Two flat leads run down the back of a walking robot's frame and out to its legs. Each step tugs at them, and the tug must stop before it reaches their plugs.
- Leads: three wires side by side, 3.4 × 1.1 mm. They run along y on a flat plate, centred at x ±4.5 mm.
- They must not bend tighter than 3.3 mm, above or below the clamped place.
- Between them, at x 0, y 0, the plate has a boss 4 mm across and 4.5 mm high, with a blind hole for a 1.7 mm screw.
- Guides on the plate leave 13.6 mm between them, from x −6.8 to 6.8, and are 3.5 mm high.
- A loudspeaker leaves 8.5 mm free above the plate where the clamp sits. From y 7.7 up, its magnet leaves only 6.6 mm.
- The wires' insulation must not be crushed, however hard the screw is driven.
- 20,000 a year.

The screw mustn't decide how hard the leads are squeezed, so the clamp bottoms on the boss. Its seat lies 3.6 mm above its pinching face. On a 4.5 mm boss that leaves a gap of 0.9 mm, which squeezes each 1.1 mm lead by 0.2 mm.

The piece is a small ABS trough, injection moulded, with 1.5 mm walls so that it stays stiff without a thick lump that would sink. Its flat belly pinches 4 mm of lead. From there both flanks curve up with a radius of 3.3 mm, and the leads bend over them. The trough's end walls and the socket's bore lie along the mould's draw, up to 3.6 mm long, and if they were straight they would drag on the tool as the piece leaves it. So they have 0.6° of draft, the trough narrowing toward its belly and the socket widening toward it, which is 0.04 mm a side over 3.6 mm.

It is 13.4 mm wide at its rim and drops between the guides, which keep it from turning on its single screw. A socket, 4.2 mm across at its seat, goes over the boss. The socket's top stands 5.1 mm above the pinching face, and with the screw's head it stays under the loudspeaker.

The model, in CadQuery:

```python
"""Lead clamp. A trough whose flat belly pinches the legs' leads, and whose round flanks they bend over; z = 0 is the face that pinches."""

import math
import cadquery as cq

DRAFT = 0.6
PLAY = 0.1  # between pieces that are fixed to each other
LEAD_IN = 0.3
LEAD = 1.1
BEND = 3 * LEAD
PINCH = 0.9  # the gap that a lead is clamped in, so that no pull reaches its plug
HOUSING = 15  # the plate's face, from the robot's middle; CLAMP_SEAT is the boss's top, from there too
CLEARANCE = 1.9
BIG_WELL = 6.4
CLAMP_HALF, CLAMP_LAND, CLAMP_H, CLAMP_WALL = 6.7, 4, 3.6, 1.5  # the clamp that pinches both legs' leads on the clamp plate, between the hips
CLAMP_BOSS = 4
CLAMP_SEAT = 19.5


def post(d, start, end, draft=DRAFT):
    """A round post or hole, d across at height start, which opens by the draft toward end."""
    length = abs(end - start)
    cone = cq.Solid.makeCone(
        d / 2,
        d / 2 + length * math.tan(math.radians(draft)),
        length,
        cq.Vector(0, 0, start),
        cq.Vector(0, 0, end - start),
    )
    return cq.Workplane(obj=cone)


seat, half = CLAMP_SEAT - HOUSING - PINCH, CLAMP_LAND / 2 + BEND


def trough(inset):
    """The trough's solid outline, less an inset."""
    flank, end = half - inset, CLAMP_HALF - inset
    belly = (
        cq.Workplane("YZ")
        .moveTo(flank, CLAMP_H)
        .lineTo(-flank, CLAMP_H)
        .lineTo(-flank, BEND)
        .tangentArcPoint((-CLAMP_LAND / 2, inset), relative=False)
        .lineTo(CLAMP_LAND / 2, inset)
        .tangentArcPoint((flank, BEND), relative=False)
        .close()
        .extrude(2 * CLAMP_HALF, both=True)
    )
    # the end walls, which draw in toward the belly
    foot = end - CLAMP_H * math.tan(math.radians(DRAFT))
    ends = (
        cq.Workplane("XZ")
        .polyline([(-foot, 0), (foot, 0), (end, CLAMP_H), (-end, CLAMP_H)])
        .close()
        .extrude(2 * half, both=True)
    )
    return belly.intersect(ends)


clamp = (
    trough(0)
    .cut(trough(CLAMP_WALL))
    .union(post(BIG_WELL, seat + CLAMP_WALL, CLAMP_WALL / 2))
    .cut(post(CLAMP_BOSS + 2 * PLAY, seat, 0))
    .cut(post(CLAMP_BOSS + 2 * PLAY, LEAD_IN, 0, 30))
    .cut(cq.Workplane("XY", origin=(0, 0, seat)).circle(CLEARANCE / 2).extrude(CLAMP_WALL))
)

result = clamp
```
